The robot's turning frame needs a hard end stop, and this piece is the fixed half of it. It stands upright in the iron base, in a blind hole of 20 mm diameter and 25 mm depth, 175 mm from the turning axis. Take the hole's mouth as the datum.

A lug under the frame comes round and strikes it from either side. The lug's lower edge passes 39 mm above the datum, and the lug gets slightly wider upward, so first contact is at the top of your part. There is free room up to 70 mm above the datum.

The drive is limited to 500 N m about the turning axis. The part must stay put without maintenance, in factory air with oil mist. We need 1,000 a year.

500 N m on a radius of 175 mm is 2.86 kN, pushing sideways near the tip. A plain round pin takes this equally well from both sides, and it is quickly turned from C45 bar.

It stands 55 mm out of the hole. That overlaps the lug by 16 mm and stays well below the 70 mm limit. A longer pin would only lengthen the lever.

The lower 25 mm is 20.05 mm in diameter and is pressed into the 20 mm hole, so no thread can work loose. Above it the pin is 19.5 mm. Bending at the mouth of the hole is 2,860 x 54.5 / 728 = 214 MPa, below the yield of about 300 MPa for normalised C45.

This covers a push at the drive's torque limit. It doesn't cover a run into the stop at full speed, which may bend the pin.

The hole is blind, so a fully round pin would shut air in under it, and this air could keep it off the bottom or push it back up. A flat 0.6 mm deep along the pin's lower 26 mm, to 1 mm above the mouth, lets the air out. It takes about a tenth of the pressed surface. The flat faces the turning axis, square to the lug's push, so the bending stress stays as above.

The model, in build123d:

```python
"""Stop pin. z = 0 is its lower end, at the bottom of the hole; the hole's mouth, the brief's datum, is at z = 25. x points to the turning axis."""

import math
from typing import NamedTuple
from build123d import *

class Turned(NamedTuple):
    """A round piece along z. Rows are (diameter, z where it ends, note); two diameters make a cone. Notes: ground, teeth, groove, relief, plain (as drilled or drawn), or a thread's pitch."""

    start: float
    outside: list
    inside: list = []


LEAD_IN = 0.5
DRILL_POINT = 140
PITCH = {3: 0.5, 4: 0.7, 5: 0.8, 6: 1, 8: 1.25, 10: 1.5, 12: 1.5, 16: 1.5}  # M12 and M16 are fine threads
RING_GROOVE = 2.5
STOP_PIN = Turned(0, [(20.05, 25), (19.5, 80)])
AIR_FLAT = (0.6, 26)  # depth and length: deeper than the lead-in, and open above the hole's mouth


def contour(start, rows):
    """(radius, z, note) at both ends of each row."""
    points = []
    for diameter, end, *note in rows:
        first, last = diameter if isinstance(diameter, tuple) else (diameter, diameter)
        points += [(first / 2, start, *(note or [""])), (last / 2, end, *(note or [""]))]
        start = end
    return points


def half_section(piece):
    """The outer and inner contour as (radius, z) with z rising. Each square outer corner has a lead-in, but for teeth, grooves, plain rows and steps too small for one, like that at this pin's middle diameter change."""
    outer = contour(piece.start, piece.outside)
    inner = contour(piece.start, piece.inside or [(0, outer[-1][1])])
    sides = []
    for points, other, way in ((outer, inner, 1), (inner, outer, -1)):
        ring, side = [other[0], *points, other[-1]], []
        for k, (r, z, note) in enumerate(points, 1):
            face, run = (ring[k - 1], ring[k + 1]) if k % 2 else (ring[k + 1], ring[k - 1])
            thread = not isinstance(note, str)
            size = round(min(0.7 * note if thread else LEAD_IN, (0.9 if thread else 0.4) * way * (r - face[0]), 0.4 * abs(run[1] - z)), 1)
            if r and size >= 0.2 and run[0] == r and note not in ("teeth", "plain") and (thread or face[2] != "groove"):
                side += [(r - way * size, z), (r, z + size)] if k % 2 else [(r, z - size), (r - way * size, z)]
            elif not side or side[-1] != (r, z):
                side.append((r, z))
        sides.append(side)
    return sides


def spun(points):
    return Solid.revolve(Face(Wire.make_polygon([(r, 0, z) for r, z in points])), 360, Axis.Z)


def turn(piece):
    outer, inner = half_section(piece)
    revolve(Face(Wire.make_polygon([(r, 0, z) for r, z in outer + inner[::-1]])), Axis.Z)


def pilot_hole(kind, diameter, depth):
    """Diameter and depth of the drill that goes before a blind tap or reamer."""
    return {"tap": (diameter - PITCH.get(diameter, 0), depth + 3 * PITCH.get(diameter, 0)), "ream": (diameter - 0.2, depth + 1)}.get(kind, (diameter, depth))


def hole_tool(holes):
    """The room that one hole takes, with its mouth at the origin."""
    kind, diameter, depth = holes.steps[0]
    if kind == "ring":
        return spun([(diameter / 2 + r, z) for r, z in ((0, 1), (RING_GROOVE, 1), (RING_GROOVE, -depth), (0, -depth))])
    points, top, before = [(0, holes.above + 0.01)], holes.above + 0.01, ""
    for (kind, diameter, depth), following in zip(holes.steps, [*holes.steps[1:], None]):
        r = diameter / 2
        if kind == "sink":
            depth = r - following[1] / 2
            points += [(r + top, top), (r - depth, -depth)]
        elif kind in ("fit", "ream") and before != "groove":
            points += [(r + LEAD_IN, top), (r, top - LEAD_IN), (r, -depth)]
        else:
            points += [(r, top), (r, -depth)]
        top, before = -depth, kind
    if holes.through:
        points[-1:] = [(r, top - 0.01), (0, top - 0.01)]
    elif kind in ("drill", "ream", "tap"):
        size, reach = pilot_hole(kind, diameter, depth)
        points += [(size / 2, top), (size / 2, -reach), (0, -reach - size / 2 / math.tan(math.radians(DRILL_POINT / 2)))]
    else:
        points.append((0, top))
    return spun(dict.fromkeys(points))


def machine(table):
    for holes in table.values():
        tool = hole_tool(holes)
        with Locations(*[Plane(spot, z_dir=holes.way) for spot in holes.spots]):
            add(tool, mode=Mode.SUBTRACT)


profile = STOP_PIN
holes = None

with BuildPart() as piece:
    turn(profile)
    machine(holes or {})
    with Locations((STOP_PIN.outside[0][0] / 2 - AIR_FLAT[0], 0, 0)):  # lets the air out of the blind hole
        Box(5, 30, 2 * AIR_FLAT[1], align=(Align.MIN, Align.CENTER, Align.CENTER), mode=Mode.SUBTRACT)

result = piece.part
```
